A carton-stacking robot takes its power, signals and air through one removable panel at the rear of its base. Datum: centre of the opening, X across, Y up.

- Base: end face 228 mm wide, from 76 mm below to 75 mm above the datum; M5 threads at 210 × 110 mm; opening 192 × 118 mm.
- Two connectors: cut-outs 35 × 86 and 35 × 66 mm, screws M4 at 32 × 103 and 32 × 83 mm, flanges 43 × 113 and 43 × 93 mm.
- Air union M12×1, 16 mm head. Cell holder M20×1.5, 26 mm head.
- Circuit board behind, 84 × 48 mm, on four press-in standoffs of 4.2 mm at 74 × 38 mm.
- Cable bracket behind: two M5 threads at X ±18, Y −35. It covers X ±52, Y −54 to −26.
- Fitters plug and unplug heavy cables. Indoors, dusty.
- 600 a year.

Nearly everything screws into or through this panel from outside, so it needs threads and stiffness, not shape. A flat 5 mm plate of S235 gives M4 seven pitches and M12×1 five, without nuts behind. The laser cuts the outline and both connector windows. Round holes are drilled and tapped. The laser leaves the outline sharp, and it stands 5 mm proud of the base, where fitters' hands meet it: its outer edge is broken by 0.5 mm before the plate is painted.

The plate is 226 × 142 mm, just inside the base's face. The connectors stand upright at X ±70, which leaves the middle free for the board. They sit 12 mm above centre: the larger flange then ends at Y 68.5, inside the top edge at 71, and the air union fits below the smaller one at Y −47.

The cell holder goes at Y 45. Its thread ends at Y 35, and the board, centred at Y 8, ends at Y 32. The board's lower edge at Y −16 clears the bracket by 10 mm.

The model, in CadQuery:

```python
"""Connector panel."""

import cadquery as cq


def corners(length, width, x=0, y=0):
    return [(x + i * length / 2, y + j * width / 2) for i, j in ((1, 1), (-1, 1), (-1, -1), (1, -1))]


def pair(apart, x=0, y=0):
    return [(x - apart / 2, y), (x + apart / 2, y)]


CLEAR = {3: 3.4, 4: 4.5, 5: 5.5, 6: 6.6, 8: 9, 10: 11, 12: 13.5, 16: 18}
EDGE_BREAK = 0.5  # on the panel's outer rim, which fitters' hands meet
BOX_MID = 76
PANEL = (226, 142, 8)
PANEL_T = 5
SOCKET_AT = dict(zip(("Encoder", "Power"), pair(140, 0, 12)))
SOCKET_L = {"Power": 86, "Encoder": 66}  # the cut-outs of heavy-duty sizes 16 B and 10 B
SOCKET_CUT, SOCKET_SCREWS = (
    {use: (width, length + more) for use, length in SOCKET_L.items()} for width, more in ((35, 0), (32, 17)))

# Holes through the panel: where, and the diameter
SOCKET_TAPS = ([p for use, at in SOCKET_AT.items() for p in corners(*SOCKET_SCREWS[use], *at)], 4)
PANEL_BOLTS = (corners(210, 110), CLEAR[5])
AIR_INLET = ([(SOCKET_AT["Encoder"][0], -47)], 12)
CELL_TAP = ([(0, 45)], 20)  # the back-up cell is changed from outside, with the cabinet on
BOARD_Y = 8
BOARD_HOLES = corners(74, 38)
STANDOFF = (4.2, 12)
STANDOFF_HOLES = ([(x, y + BOARD_Y) for x, y in BOARD_HOLES], STANDOFF[0])
TONGUE_Z = 22
TONGUE_SCREW_H = 19
TONGUE_BOLTS = (pair(36, 0, TONGUE_Z + TONGUE_SCREW_H - BOX_MID), CLEAR[5])

length, width, radius = PANEL
part = (
    cq.Workplane("XY")
    .rect(length, width)
    .extrude(PANEL_T)
    .edges("|Z")
    .fillet(radius)
    .faces(">Z")
    .edges()
    .chamfer(EDGE_BREAK)
)

for use, at in SOCKET_AT.items():
    socket = cq.Workplane("XY").center(*at).rect(*SOCKET_CUT[use]).extrude(PANEL_T).edges("|Z").fillet(2)
    part = part.cut(socket)

for at, d in (PANEL_BOLTS, TONGUE_BOLTS, STANDOFF_HOLES, SOCKET_TAPS, AIR_INLET, CELL_TAP):
    part = part.faces(">Z").workplane(origin=(0, 0, PANEL_T)).pushPoints(at).hole(d)

result = part
```
